A robot's forearm is open on both sides: a belt drive on the right, a cable guide on the left. Each side needs a cover, preferably the same one. Lengths are counted rearward from the wrist axis, heights outward from the cover's sealing plane.

- The forearm's rim is a 48.6 mm radius round the wrist axis, blending into straight sides 45.6 mm from the middle, and ends at 232 mm. It is symmetrical about its middle line.
- M3 threads: at -24.6 mm, 36.5 mm to each side of the middle; and at 110 and 225 mm, 41 mm to each side.
- Right: two 26 mm pulleys, at 0 and 103.5 mm, rise 12.5 mm. The belt between them rises 10.8 mm.
- Left: the guide rises 6.1 mm.
- Two M3 threads outside for cable clips.
- A gasket seals it against splashes.
- 600 a year, with about 4,000 euros for tooling.

The rim is symmetrical, so one cover can serve both sides if it is symmetrical too. That halves the patterns. It is sand cast in A356 with a 4 mm wall, 4.8 mm at the sides, and its sealing face is milled.

Only the belt drive needs depth. Most of the cover is therefore 11.5 mm high, which clears the cable guide, and a long oval pad rises to 16 mm over the belt. Cast walls vary, so I mill two 30 mm recesses, 1.5 mm deep, inside the pad over the pulleys. They leave 1 mm of air above the pulleys and 2.5 mm of wall.

Six M3 screws sit in 6.5 mm pockets, open to the edge, with 4 mm of metal under their heads. Square sides on the bosses round them, 9.5 mm high in the casting, would tear the sand, so the bosses have 1.5° of draft. They narrow by 0.25 mm a side toward the sealing face, and at least 2.8 mm of metal stays between the pockets and the inside. The outer edge is rounded at 7 mm except at the rear. Two M3 threads in the pad, 15 mm apart, take a cable clip. They go right through the 4 mm wall and would let splashes in, so an M3 x 3 set screw with thread locker closes each until a clip is fitted. The clip's screws need thread locker too.

The model, in CadQuery:

```python
"""Forearm cover, drawn in place on the right side.

x runs outward from the forearm's middle, and the sealing plane is at x = 44. y runs rearward from the wrist axis, and z across the cover from its middle line.
"""

import math
import cadquery as cq

CENTRE = (0, 0)
STOCK = 2  # on cast faces that are machined
DRAFT = 1.2  # degrees, on the forearm's sides; the cover's own have 1.5
COVER_DRAFT = 1.5
CLEAR = {2.5: 2.9, 3: 3.4, 4: 4.5, 5: 5.5, 6: 6.6, 8: 9}


def step(point, angle, distance):
    return point[0] + distance * math.cos(math.radians(angle)), point[1] + distance * math.sin(math.radians(angle))


def heading(a, b):
    return math.degrees(math.atan2(b[1] - a[1], b[0] - a[0]))


def tangent(a, ra, b, rb, hand):
    """Ends of the outer tangent of two circles, to the left (1) or right (-1) of the way from a to b."""
    angle = heading(a, b) + hand * math.degrees(math.acos((ra - rb) / math.dist(a, b)))
    return step(a, angle, ra), step(b, angle, rb)


def belt_centres(pitch, length, driver, driven):
    """Centre distance of a belt stage: pitch and length of the belt, teeth at the motor and at the reducer."""
    span = length - pitch * (driver + driven) / 2
    return (span + math.sqrt(span ** 2 - 2 * ((driven - driver) * pitch / math.pi) ** 2)) / 4


J5_BELT = (3, 282, 25, 25)
GASKET = 0.5
LIMB_R = 46.5  # half the forearm's height at its middle plane, from which its sides taper
FOREARM_X, FOREARM_REAR = 43.5, 232
FORK_SWELL, FORK_BLEND = 3, 100  # how far the round end at the wrist stands out of the straight sides, and about the radius that blends them
FORE_COVER_X, FORE_COVER_EDGE, FORE_COVER_WALL = 55.5, 7, 4
BULGE_X, BULGE_SPAN, BULGE_WIDTH, BULGE_FLANK = 60, (-3, 183), 52, 8
FOREARM_SCREWS = [step(CENTRE, a, 44) for a in (124, 236)] + [(y, z) for y in (110, 225) for z in (-41, 41)]
FOREARM_SCREW_SEAT, FOREARM_POCKET = 48, 6.5
FOREARM_TAPS = [(158, -7.5), (158, 7.5)]
J5_MOTOR = (belt_centres(*J5_BELT), 0)
PULLEY_RELIEF = (30, 1.5)  # diameter and depth, milled inside the cover over the pulleys


def sheet(x):
    """The workplane at x, on which points are y, z."""
    return cq.Workplane("YZ", origin=(x, 0, 0))


def oval(x, a, ra, b, rb):
    """Two circles joined by their outer tangents."""
    left, right, way = tangent(a, ra, b, rb, 1), tangent(a, ra, b, rb, -1), heading(a, b)
    return (
        sheet(x)
        .moveTo(*left[0])
        .lineTo(*left[1])
        .threePointArc(step(b, way, rb), right[1])
        .lineTo(*right[0])
        .threePointArc(step(a, way, -ra), left[0])
        .close()
    )


def tapered(start, end):
    """Solid with straight flanks between two outlines."""
    return cq.Workplane(obj=cq.Solid.makeLoft([start.val(), end.val()], True))


def pockets(screws, reach=14):
    """Runs of the edge pockets for a list of (screw, way out)."""
    return [(point, step(point, way, reach)) for point, way in screws]


def bosses(screws, radius, start, end):
    """A boss round each (screw, way out), run outward into the wall."""
    tip = radius - abs(end - start) * math.tan(math.radians(COVER_DRAFT))
    return [tapered(oval(start, a, radius, b, radius + 1), oval(end, a, tip, b, tip + 1)) for a, b in pockets(screws, 8)]


FOREARM_BOSSES = [(p, heading(CENTRE, p) if p[0] < 0 else math.copysign(90, p[1])) for p in FOREARM_SCREWS]
FOREARM_SIDE_R = LIMB_R - FOREARM_X * math.tan(math.radians(DRAFT))


def forearm_outline(x, r, rear):
    end_r, centre_z = r + FORK_SWELL, LIMB_R + FORK_BLEND
    angle = math.degrees(math.asin(centre_z / (centre_z + FORK_SWELL)))
    blend_y = centre_z / math.tan(math.radians(angle))
    mid_y, mid_z = step((blend_y, centre_z), 225 + angle / 2, centre_z - r)
    return (
        sheet(x)
        .moveTo(blend_y, -r)
        .lineTo(rear, -r)
        .lineTo(rear, r)
        .lineTo(blend_y, r)
        .threePointArc((mid_y, mid_z), step(CENTRE, angle, end_r))
        .threePointArc((-end_r, 0), step(CENTRE, -angle, end_r))
        .threePointArc((mid_y, -mid_z), (blend_y, -r))
        .close()
    )


def forearm_cover_body(wall):
    """The cover with its rounded rim and raised oval; with wall, the room inside it."""
    start, top = FOREARM_X + GASKET - STOCK - bool(wall), FORE_COVER_X - wall
    side, rear = FOREARM_SIDE_R - 1.2 * wall, FOREARM_REAR - 1.2 * wall
    inset = (top - start) * math.tan(math.radians(COVER_DRAFT))
    body = (
        tapered(forearm_outline(start, side, rear), forearm_outline(top, side - inset, rear - inset))
        .faces(">X")
        .edges("not >Y")
        .fillet(FORE_COVER_EDGE - wall)
    )
    r = BULGE_WIDTH / 2 - 0.5 * wall
    a, b = [(y, 0) for y in BULGE_SPAN]
    crest = r - BULGE_FLANK
    body = body.union(tapered(oval(top, a, r, b, r), oval(BULGE_X - wall, a, crest, b, crest)))
    if wall:
        for boss in bosses(FOREARM_BOSSES, FOREARM_POCKET / 2 + 3, FORE_COVER_X, FOREARM_X - 4):
            body = body.cut(boss)
    return body


def forearm_cover_casting():
    return forearm_cover_body(0).cut(forearm_cover_body(FORE_COVER_WALL))


cover = forearm_cover_casting()

# sealing face
cover = cover.cut(sheet(FOREARM_X + GASKET).circle(600).extrude(-20))

# pulley reliefs
relief_d, relief_depth = PULLEY_RELIEF
cover = cover.cut(
    sheet(BULGE_X - FORE_COVER_WALL).pushPoints([CENTRE, J5_MOTOR]).circle(relief_d / 2).extrude(relief_depth)
)

# screw holes and their edge pockets
cover = cover.cut(
    sheet(FOREARM_X + GASKET).pushPoints(FOREARM_SCREWS).circle(CLEAR[3] / 2).extrude(FOREARM_SCREW_SEAT - FOREARM_X)
)
for a, b in pockets(FOREARM_BOSSES, 8):
    slot = oval(FOREARM_SCREW_SEAT, a, FOREARM_POCKET / 2, b, FOREARM_POCKET / 2)
    cover = cover.cut(slot.extrude(FORE_COVER_X - FOREARM_SCREW_SEAT + 1))

# M3 taps, right through: set screws close them until a clip is fitted
cover = cover.cut(sheet(BULGE_X).pushPoints(FOREARM_TAPS).circle(3 / 2).extrude(-5))

result = cover
```
